A three-position switch must centre itself from 45 degrees either side. This part turns a spring's push into that torque: at least 40 N mm near centre with a friction of 0.15.

It slides along the axis but must not turn. Measured forward from the panel face, the spring (17 mm outside, 1.2 mm wire) bears on it at z -3 with 23 N, rising 1.84 N per mm; allow up to 5 mm of lift. Inside is an acetal rotor sleeve, 14 mm. Its two followers, at twelve and six o'clock, have noses of 1.3 mm radius centred at z -7.6 and reach radius 8.7. The body's bore is 18 mm at z -10 and 18.2 at z -3. It has grooves at three and nine o'clock, 4.4 mm wide at z -6 and widening forward, out to radius 10. Below these, pushers 5.8 mm wide stand up to z -8 at rest. On both sides of each pusher, under the ring, lands in the body rise to z -10.6; their flanks stop the followers at 45 degrees. We build 200,000 switches a year, greased for life.

Nylon 6 is chosen because it rubs on acetal, and unlike resins wear less on each other. It is a straight-pull moulding with all four ramps in one mould half, so that both directions feel alike.

Over each follower is a V of two helical ramps, rising 3.4 mm in 45 degrees, about 29 degrees at the 7.9 mm mean radius. With friction of 0.15 they give 23.4 x 7.9 x tan(28.7 - 8.5) = 68 N mm, and 47 after the rotor's thrust friction. The ramps run on past 45 degrees, so the noses never reach an end.

The V's root is rounded to 1 mm, smaller than the nose, which therefore rests on both flanks and centres without a flat spot. About 3 mm of depth stays above the root.

Two tabs, 4.2 mm wide and 3 mm deep, slide in the grooves and stop rotation. Arches 6.6 mm wide clear the pushers.

The model, in build123d:

```python
"""Index ring."""

from math import radians, tan
from build123d import *

THROW = 45  # degrees to each side
LIFT = 3.4
RAMP_SPAN = 60  # degrees, so that the stops act before a ramp ends
PLAY = 0.15
DRAFT, FILLET = 1, 0.4
SLOPE = tan(radians(DRAFT))
SHANK_R = 11
LAND_Z = -10.6
GUIDE_R = 8.6
GROOVE_R = 9.8
JOURNAL_R = 6.3
ROTOR_R = 7
RING_R, RING_Z, RING_H, VEE_Z, VEE_R, TAB_W, TAB_H = 8.85, -3, 7.2, -6.1, 1, 4.2, 3
ARCH_W, ARCH_Z = 6.6, -7.4  # in the ring, over each pusher
CAP_R = 9.65
DOWN = (Align.CENTER, Align.MAX)


def ramp(section, rise):
    """A section (r, z) swept from three o'clock toward twelve, falling by rise over the throw."""
    with BuildPart() as helical:
        with BuildLine():
            Helix(rise * 360 / THROW, rise * RAMP_SPAN / THROW, ROTOR_R)
        with BuildSketch(Plane.XZ):
            Polygon(*[(r, -z) for r, z in section], align=None)
        sweep(is_frenet=True)
        mirror(about=Plane.XY, mode=Mode.REPLACE)
    return helical.part


def strip(radius, width):
    """A bar across the axis from nine to three o'clock, its ends on a circle."""
    with BuildSketch() as bar:
        Circle(radius)
        Rectangle(3 * radius, width, mode=Mode.INTERSECT)
    return bar.sketch


bore_r, mean_r = ROTOR_R + PLAY, (ROTOR_R + RING_R) / 2
with BuildPart() as ring:
    with BuildSketch(Plane.XY.offset(RING_Z)):
        add(strip(GROOVE_R, TAB_W))
        Circle(GUIDE_R, mode=Mode.SUBTRACT)
    extrude(amount=-TAB_H)
    with BuildSketch(Plane.XZ):
        Polygon((bore_r, RING_Z), (bore_r + SLOPE * RING_H, RING_Z - RING_H),
                (RING_R - SLOPE * RING_H, RING_Z - RING_H), (RING_R, RING_Z), align=None)
    revolve(axis=Axis.Z)
    # A V of two helical ramps over each follower, its root rounded
    flank = ramp([(JOURNAL_R, LAND_Z), (CAP_R, LAND_Z), (CAP_R, VEE_Z), (JOURNAL_R, VEE_Z)], LIFT)
    for side in (flank, flank.mirror(Plane.XZ)):
        with PolarLocations(0, 2, start_angle=90):
            add(side, mode=Mode.SUBTRACT)
    fillet([ring.edges().sort_by_distance((0, y, VEE_Z))[0] for y in (mean_r, -mean_r)], VEE_R)
    # An arch over each pusher
    with BuildSketch(Plane.YZ) as arch:
        with Locations((0, ARCH_Z)):
            Trapezoid(ARCH_W, ARCH_Z - LAND_Z, 90 - DRAFT, align=DOWN)
        fillet(arch.vertices().group_by(Axis.Y)[-1], FILLET)
    extrude(amount=SHANK_R, both=True, mode=Mode.SUBTRACT)

result = ring.part
```
